Two satellite antennas give a field robot its heading, so they must keep their distance on top of a portal. From the portal's middle, the posts stand 345 mm to each side; they are 30 mm square, with an M8 thread in the head. The antennas' studs, 25 mm across with M8 threads from below, belong 380 mm to each side on the upper face. Each antenna weighs 450 g. Bracing plates lie against the rear face and reach out to 450 mm, each with an M6 screw at 425 mm. Corner brackets take M6 screws on the underside at 307 mm. Two small aerials sit on top, 66 mm to the right and 108 mm to the left, and may be moved later. Five a year, out in all weathers.

The load is light; what matters is fixed antenna places and free places for the rest. A length of slotted 30 × 30 mm 6063-T6 profile gives both. The antennas and posts get drilled holes, while the aerials, brackets and bracing plates hold by nuts in the grooves and can be shifted.

The bar is sawn to 900 mm, so it ends with the bracing plates. At 345 mm, M8 screws go down into the posts; at 380 mm, others go up into the studs. The antennas are thus 760 mm apart and only 35 mm outside the posts, so the overhang hardly bends.

Each pair of holes is counterbored from opposite faces, 14 mm wide and 9 mm deep. The post screws sink below the upper face, and the antenna studs seat flat beside them.

The model, in FreeCAD:

```python
"""Crossbar, drawn along z from the portal's middle: +z is left, +x up and +y forward."""

import FreeCAD as App
import Part
from FreeCAD import Vector

SIDES = (-1, 1)  # right, left
TAP_DRILL = {3: 2.5, 4: 3.3, 5: 4.2, 6: 5, 8: 6.8, 10: 8.5, 12: 10.2}
CLEAR = {3: 3.4, 4: 4.5, 5: 5.5, 6: 6.6, 8: 9, 10: 11, 12: 13.5, 16: 17.5}
DECK_W = 720
BAR, SLOT, SLOT_LIP, SLOT_DEPTH, SLOT_ROOM = 30, 8.2, 2.1, 9, 16.5  # profile 30 x 30, slot 8
HALF = BAR / 2
SINK = {6: (13, SLOT_DEPTH), 8: (14, SLOT_DEPTH)}
RAIL_Y = DECK_W / 2 - HALF
CROSSBAR_L = 900
ANTENNA_Y = 380


def grid(dx, dy):
    return [(a * dx / 2, b * dy / 2) for a in SIDES for b in SIDES]


def profile(length):
    floor, under = HALF - SLOT_DEPTH, HALF - SLOT_LIP
    flank = [(floor, 3.85), (under - 2.5, SLOT_ROOM / 2), (under, SLOT_ROOM / 2), (under, SLOT / 2), (BAR, SLOT / 2)]
    bottom = -length / 2
    bar = Part.makeBox(BAR, BAR, length, Vector(-HALF, -HALF, bottom))
    bar = bar.makeFillet(2, [e for e in bar.Edges if abs(e.Length - length) < 1e-6])

    outline = [(x, -y) for x, y in flank] + flank[::-1]
    points = [Vector(x, y, bottom) for x, y in outline]
    slot = Part.Face(Part.makePolygon(points + points[:1])).extrude(Vector(0, 0, length))
    for i in range(4):
        bar = bar.cut(slot.rotated(Vector(0, 0, 0), Vector(0, 0, 1), 90 * i))

    bar = bar.cut(Part.makeCylinder(TAP_DRILL[8] / 2, length, Vector(0, 0, bottom)))
    for x, y in grid(23.4, 23.4):
        bar = bar.cut(Part.makeCylinder(3.4 / 2, length, Vector(x, y, bottom)))
    return bar.removeSplitter()


def sunk(d, side, *spots):
    """Counterbored screw holes at these z, from one side of x: (thread, point on the face, way in)."""
    return [(d, Vector(side * HALF, 0, z), Vector(-side, 0, 0)) for z in spots]


length = CROSSBAR_L
screws = sunk(8, 1, -RAIL_Y, RAIL_Y) + sunk(8, -1, -ANTENNA_Y, ANTENNA_Y)

piece = profile(length)
for d, point, way in screws:
    piece = piece.cut(Part.makeCylinder(CLEAR[d] / 2, BAR, point, way))
    piece = piece.cut(Part.makeCylinder(SINK[d][0] / 2, SINK[d][1], point, way))

result = piece.removeSplitter()
Part.show(result)
```
